The tilting camera of a drone's gimbal needs a body that joins it to its axis. Seen from the front and measured from the centre, with the axis running sideways, a motor's face lies 23 mm to the right: 21 mm across, two M2 threads 7.5 mm apart fore and aft. On the left a bearing, 8 × 16 × 5 mm, has its outer face at 23 mm, and the camera's lead passes through it. A metal bezel closes the front 14 mm ahead of the axis; it is 42 mm across, with a 37.7 mm skirt reaching back inside to 0.5 mm ahead of the axis. The skirt is notched on the left and right, 21.6 mm wide and up to 11 mm ahead of the axis, and has two M2 threads 9 mm ahead of the axis, 30° either side of straight down. The surrounding yoke is 27 mm behind. Its fixed finger, 11 to 15 mm from the axis, spans 20 to 40° above the rear and lies 19 to 23 mm to the left. The camera must stop at 92° down and 32° up. Camera, window and bezel weigh about 57 g, and it rains on them. Build 100 a year.

A round back turns in the least room, so the shell is half a ball of 42 mm with a straight sleeve 14 mm long in front. It clears the yoke behind by 6 mm. Printing in PA12 gives its 2 mm wall, bosses and lugs in one piece, and keeps the tilting mass low.

The 38 mm bore takes the bezel's skirt with 0.3 mm of play. Two M2 screws from below hold the bezel, on 4.4 mm spot faces.

Bosses 21 mm across reach out to both 23 mm faces. The left one has a 15.95 mm seat, a light press for the 16 mm bearing, with a shoulder behind it and a 14.8 mm bore for the lead. Printing holds only about 0.2 mm either way, so a seat printed at that size could come out 0.25 mm tight or 0.15 mm loose. It is therefore printed at 15.5 mm, as the model has it, and then bored to 15.95 mm; even the widest print leaves 0.25 mm across to cut. The right one keeps a 3 mm floor for the motor's screws, reached from inside.

Two lugs on the left, each 20° wide, meet the yoke's finger at 92° down and 32° up, so handling cannot twist the lead.

Rain can creep in at the bezel's joint and through the bearing, and in a closed shell it would stay beside the camera. A 3 mm drain hole in the underside, 2 mm behind the axis, lets it out; its edge clears the skirt by 1 mm. Water that gathers in front while the camera looks down runs out only when it comes level again.

The model, in FreeCAD:

```python
"""Camera shell."""

import math
import FreeCAD as App
import Part
from FreeCAD import Vector

CLEAR = {2: 2.4, 3: 3.4, 4: 4.5, 5: 5.5}
TILT_MOTOR = (21, 13, 3, 7.5)
YOKE_IN = 36
BALL_D = 42
BALL_WALL = 2
BALL_SPLIT = 14
DRAIN_D, DRAIN_Y = 3, 2  # just behind the bezel's skirt
TRUNNION = YOKE_IN - TILT_MOTOR[1]
TILT_BEARING, TILT_SEAT = (8, 16, 5), 15.5  # 688; the seat as printed, which is then bored to 15.95
TILT_RANGE = (-30, 90)
OVERRUN = 2
TILT_STOP_R, TILT_STOP_W, TILT_FINGER, TILT_LUG = (11, 15), 4, (20, 40), 20

X, Y, Z = Vector(1, 0, 0), Vector(0, 1, 0), Vector(0, 0, 1)


def disc(d, z0, z1, at=Vector(0, 0, 0), way=X):
    return Part.makeCylinder(d / 2, z1 - z0, at + way * z0, way)


def turned(x, y, angle):
    c, s = math.cos(math.radians(angle)), math.sin(math.radians(angle))
    return x * c - y * s, x * s + y * c


def sector(r0, r1, a0, a1, x):
    """A part of a ring between two angles."""
    inner = [Vector(x, *turned(r0, 0, a)) for a in (a0, (a0 + a1) / 2, a1)]
    outer = [Vector(x, *turned(r1, 0, a)) for a in (a0, (a0 + a1) / 2, a1)]
    return Part.Face(Part.Wire([
        Part.LineSegment(inner[0], outer[0]).toShape(),
        Part.Arc(*outer).toShape(),
        Part.LineSegment(outer[2], inner[2]).toShape(),
        Part.Arc(*reversed(inner)).toShape(),
    ]))


BEZEL_SCREW_Z, BEZEL_SCREW_R = 9, BALL_D / 2 - 0.3
BEZEL_SCREWS = []  # under the camera
for angle in (-60, -120):
    x, z = turned(1, 0, angle)
    way = Vector(x, 0, z)
    BEZEL_SCREWS.append((way * BEZEL_SCREW_R - Y * BEZEL_SCREW_Z, way))

seat = TILT_BEARING[2] - TRUNNION

r1 = BALL_D / 2
r0 = r1 - BALL_WALL
c = math.cos(math.radians(45))
half = Part.Face(Part.Wire([
    Part.LineSegment(Vector(r0, -BALL_SPLIT, 0), Vector(r1, -BALL_SPLIT, 0)).toShape(),
    Part.LineSegment(Vector(r1, -BALL_SPLIT, 0), Vector(r1, 0, 0)).toShape(),
    Part.Arc(Vector(r1, 0, 0), Vector(r1 * c, r1 * c, 0), Vector(0, r1, 0)).toShape(),
    Part.LineSegment(Vector(0, r1, 0), Vector(0, r0, 0)).toShape(),
    Part.Arc(Vector(0, r0, 0), Vector(r0 * c, r0 * c, 0), Vector(r0, 0, 0)).toShape(),
    Part.LineSegment(Vector(r0, 0, 0), Vector(r0, -BALL_SPLIT, 0)).toShape(),
]))
shell = half.revolve(Vector(0, 0, 0), Y, 360)

shell = shell.fuse(disc(TILT_MOTOR[0], -TRUNNION, seat + 1.5))
shell = shell.fuse(disc(TILT_MOTOR[0], -seat - 1.5, TRUNNION))
shell = shell.cut(disc(TILT_SEAT, -TRUNNION, seat))
shell = shell.cut(disc(TILT_BEARING[1] - 1.2, -TRUNNION, 0))
shell = shell.cut(disc(TILT_BEARING[1], 0, TRUNNION - 3))
for y in (TILT_MOTOR[3] / 2, -TILT_MOTOR[3] / 2):
    shell = shell.cut(disc(CLEAR[2], 0, TRUNNION, Vector(0, y, 0)))

# lugs that meet the yoke's finger
for start in (TILT_FINGER[0] - TILT_RANGE[1] - OVERRUN - TILT_LUG, TILT_FINGER[1] - TILT_RANGE[0] + OVERRUN):
    lug = sector(TILT_MOTOR[0] / 2 - 1, TILT_STOP_R[1], start, start + TILT_LUG, -TRUNNION)
    shell = shell.fuse(lug.extrude(X * TILT_STOP_W))

for at, way in BEZEL_SCREWS:
    shell = shell.cut(disc(CLEAR[2], -BALL_WALL, 0, at, way))
    shell = shell.cut(disc(4.4, 0, BALL_WALL, at, way))

# lets rain out of the underside
shell = shell.cut(disc(DRAIN_D, -BALL_D, 0, Vector(0, DRAIN_Y, 0), Z))

result = shell.removeSplitter()
Part.show(result)
```
